Please design the shaft that a prosthetic thumb flexes on. It also loads and sets the thumb's slip clutch. Quantity: 40 a year.

Datum: the middle of the shaft's axis. The outer cheeks hold two ball bearings, 5 × 8 × 2.5 from z −10 to −7.5, and 4 × 8 × 3 from z 7.2 to 10.2. Between them turns the thumb's segment, with a 6.5 mm hole in its near cheek, from z −6 inward. A stack of disc springs with 5.2 mm bore must be held at z −3.33, where it pushes back with 456 N. A metal hub takes your pull: plain 5.03 mm bore from z −1.7 to 1.4, then M5 × 0.5 to z 6.

The shaft goes in from −z through a 6.8 mm hole, before the bearings. The clutch must be adjustable from outside afterwards. Each bearing carries about 140 N.

One turned piece of stainless steel 303 serves as axle and as clamping screw.

The near journal is 5 mm. A 6.47 mm collar follows from z −6 to −3.33. It passes the 6.8 mm hole, fits the segment's near cheek, which turns with it, and presses on the springs. The M5 × 0.5 thread spans z 1.8 to 6, and its fine pitch lets the spring force be set closely. Friction alone doesn't keep that setting: at a coefficient of 0.15, a slipping clutch drags the collar round with up to 456 N × 0.15 × 2.6 mm = 0.18 N m, and the thread comes loose at 0.15 N m. So the thread takes primer and medium thread lock, kept inside the hub and off the thumb's resin, which it crazes.

Beyond the thread the shaft steps down to 4 mm, so that this end passes through the hub's thread and takes the smaller bearing. The overall length is 20 mm.

A relief of 4.3 mm ends the thread cleanly. It is the weakest section in tension: 456 N on 14.5 mm² is 31 MPa.

A slot, 1.2 mm wide and 0.8 mm deep, crosses the far end. It stays open behind its bearing, so the clutch is set with the thumb assembled.

The model, in OpenSCAD:

```openscad
// Thumb pivot. Its plain end shows; the slot in its far end sets the clutch.

$fn = 96;
eps = 0.01;

REAMED = 0.03;  // on the diameter of a reamed seat
LEAD_IN = 0.3;
DRIVER_SLOT = [1.2, 0.8];
WHEEL_W = 6;
PIVOT_BEARING = [5, 8, 2.5];
BACK_BEARING = [4, 8, 3];  // MR84ZZ, on the pivot's end beyond its thread
PIVOT_L = 20;
TONGUE_W = 12;
// DIN 2093 A 10 and DIN 988: bore, outside, thickness
CLUTCH_DISC = [5.2, 10, 0.5];
DISC_CONE = 0.25;
DISC_SQUEEZE = 0.125;
CLUTCH_SHIM = [5.06, 10, 0.2];
RECESS_L = 1;
PIVOT_COLLAR_HOLE = 6.5;
PIVOT_THREAD_L = 4.2;
PIVOT_RELIEF = [4.3, 1.1];
PIVOT_COLLAR_D = PIVOT_COLLAR_HOLE - REAMED;
RECESS_Z = RECESS_L - WHEEL_W / 2;
DISC_Z = RECESS_Z - CLUTCH_SHIM[2];
PIVOT_COLLAR_Z = DISC_Z - 2 * CLUTCH_DISC[2] - DISC_CONE + DISC_SQUEEZE;

r = PIVOT_BEARING[0] / 2;
far = BACK_BEARING[0] / 2;
collar = PIVOT_COLLAR_D / 2;
relief_d = PIVOT_RELIEF[0];
relief = PIVOT_RELIEF[1];
half = PIVOT_L / 2;
cheek = TONGUE_W / 2;
root = cheek - PIVOT_THREAD_L;

// The (radius, z) profile of a turned piece.
module half_section() {
    polygon([
        [0, -half],
        [r - LEAD_IN, -half],
        [r, LEAD_IN - half],
        [r, -cheek],
        [collar, -cheek],
        [collar, PIVOT_COLLAR_Z - 0.2],
        [collar - 0.2, PIVOT_COLLAR_Z],
        [r, PIVOT_COLLAR_Z],
        [r, root - relief],
        [relief_d / 2, root - relief],
        [relief_d / 2, root],
        [r, root],
        [r, cheek - r + far],
        [far, cheek],
        [far, half - LEAD_IN],
        [far - LEAD_IN, half],
        [0, half]
    ]);
}

module pivot() {
    difference() {
        rotate_extrude() half_section();
        translate([-PIVOT_COLLAR_D / 2, -DRIVER_SLOT[0] / 2, half - DRIVER_SLOT[1]])
            cube([PIVOT_COLLAR_D, DRIVER_SLOT[0], DRIVER_SLOT[1] + eps]);
    }
}

pivot();
```
